Under each battery socket of a drone, rain must not run through the deck on to the power board below. We need the seal between socket and deck.

- The socket's underside has a recess 54 x 28 mm, 2 mm deep, with 4 mm corners. The socket is screwed down flat on the deck.
- From the recess's centre, two 11 mm brass posts pass down at 15 mm to either side, and a 3.5 mm data lead at the centre.
- The deck is aluminium, with 17 mm openings round the posts and an 8 mm one round the lead.
- The posts carry up to 59 V and must stay insulated from the deck.
- Quantity: 600 a year.

Three things pass through one shallow recess, so a single flat seal is simpler than separate rings. Closed-cell foam takes up no water, insulates and needs little force, so the socket still seats hard on the deck. It is cut on a steel-rule die, a cheap tool for 600 pieces.

The sheet is 3 mm thick and is squeezed to the recess's 2 mm, a third of its height. The outline fills the recess. The holes are 11 and 3.5 mm, the same as posts and lead, so no gap is left round them. Beyond the 17 mm deck openings there remain 3.5 mm of foam at the ends and 5.5 mm at the sides, which is the land that seals.

The part in build123d (millimetres):

```python
"""Socket gasket."""

import math
from build123d import *

def sin(a):
    return math.sin(math.radians(a))


def tan(a):
    return math.tan(math.radians(a))


BOTH = (1, -1)
LEAD_D = 3.5
POST_X = 15
POST_D = 11
DOCK_SEAL = (54, 28)
FOAM_T = 3
SUB = Mode.SUBTRACT


def sketch(points, offset=0, plane=Plane.XY):
    """A closed outline through (x, y) or (x, y, corner radius)."""
    ends = []
    for before, here, after in zip(points[-1:] + points[:-1], points, points[1:] + points[:1]):
        p, radius = Vector(*here[:2]), here[2] if len(here) > 2 else 0
        a, b = (Vector(*before[:2]) - p).normalized(), (Vector(*after[:2]) - p).normalized()
        half = a.get_angle(b) / 2
        ends.append((p + a * (radius / tan(half)), p + (a + b).normalized() * (radius / sin(half) - radius), p + b * (radius / tan(half))) if radius else (p, None, p))
    edges = []
    for (start, middle, end), following in zip(ends, ends[1:] + ends[:1]):
        if middle is not None:
            edges.append(Edge.make_three_point_arc(start, middle, end))
        if (following[0] - end).length > 1e-6:
            edges.append(Edge.make_line(end, following[0]))
    face = Face(Wire(edges))
    return plane.offset(offset) * (face if face.normal_at().Z > 0 else -face)


def oblong(x0, x1, y0, y1, radius=0):
    return [(x0, y0, radius), (x1, y0, radius), (x1, y1, radius), (x0, y1, radius)]


DOCK_SEAL_PLAN = oblong(-DOCK_SEAL[0] / 2, DOCK_SEAL[0] / 2, -DOCK_SEAL[1] / 2, DOCK_SEAL[1] / 2, 4)
DOCK_SEAL_HOLES = [(s * POST_X, 0, POST_D) for s in BOTH] + [(0, 0, LEAD_D)]
outline = DOCK_SEAL_PLAN
thickness = FOAM_T
holes = DOCK_SEAL_HOLES
windows = ()

with BuildPart() as part:
    with BuildSketch():
        add(sketch(outline))
        for x, y, d in holes:
            with Locations((x, y)):
                Circle(d / 2, mode=SUB)
        for window in windows:
            add(sketch(window), mode=SUB)
    extrude(amount=thickness)

result = part.part
```
